Under a furnace's deck, two stacked microswitches, each 27.8 × 15.9 × 10.3 mm with a 2 N plunger, must be set so that an arm on the closed door presses both by 1.7 mm, and never by more than 2.2 mm. Seen from below, from the switches' middle (x along them, y towards the arm, mm), their M3 fixings are at (−11.1, 5.15) and (11.1, −5.15), the plungers move along y at x = −6.3, and the deck has M4 threads at (14, 22) and (30, 22) for screws with heads 3.1 mm high. The arm turns about (−74.3, 16.5) with a tip radius of 72.4 mm and its top 4.3 mm below the deck, and a wall runs straight from (−17, −10.2) to (39, −25.2); the space is dry, and 300 sets are made a year.

More than half a millimetre too much would overpress the plungers, so the switches are set with the door shut, on a plate that slides. It is a flat piece of 1.5 mm DC01 sheet, 56 × 44 mm, laser-cut and zinc-plated.

- **Slots:** two 4.5 mm slots run along the plungers' travel and allow 2 mm each way. Side by side, they do not keep the plate from turning while its screws are loose, and a turn of 1° shifts the plungers by 0.5 mm, which is all they can spare. The plate must therefore be held square while the screws are tightened, and the press checked again afterwards.
- **Place of the slots:** both lie beyond the arm's tip. The arm passes 2.8 mm under the plate and the screw heads hang 3.1 mm down, so within its sweep they would be struck.
- **Corners:** a square corner would run into the wall. The 8 mm radius leaves 1 mm there, which also means that the plate can back away from the arm by only about 1 mm.
- **Studs:** two 3 mm holes take pressed-in M3 studs, which hold both switches in line.

The part in OpenSCAD (millimetres):

```openscad
// Switch plate.

$fn = 96;

THIN = 1.5;
THICK = 2;
CLEAR_4 = 4.5;
SWITCH_HOLES = [[-11.1, 5.15], [11.1, -5.15]];
SWITCH_SETTING = 2;
SWITCH_PLATE = [56, 44];
SWITCH_PLATE_AT = [11, 11];
SWITCH_SCREWS = [[14, 22], [30, 22]];

// Holes at points of the XY plane and reach deep to both sides of it.
module holes(points, d, reach = THICK) {
    for (point = points)
        translate(point)
            cylinder(d = d, h = 2 * reach, center = true);
}

module rounded_rectangle(size, r) {
    offset(r = r)
        square([size[0] - 2 * r, size[1] - 2 * r], center = true);
}

// Slot along y, with its length taken between the centres of its ends.
module slot(length, d) {
    hull()
        for (y = [-length / 2, length / 2])
            translate([0, y])
                circle(d = d);
}

module carrier() {
    difference() {
        linear_extrude(height = THIN)
            difference() {
                translate(SWITCH_PLATE_AT)
                    rounded_rectangle(SWITCH_PLATE, 8);
                for (point = SWITCH_SCREWS)
                    translate(point)
                        slot(2 * SWITCH_SETTING, CLEAR_4);
            }
        holes(SWITCH_HOLES, 3);
    }
}

carrier();
```
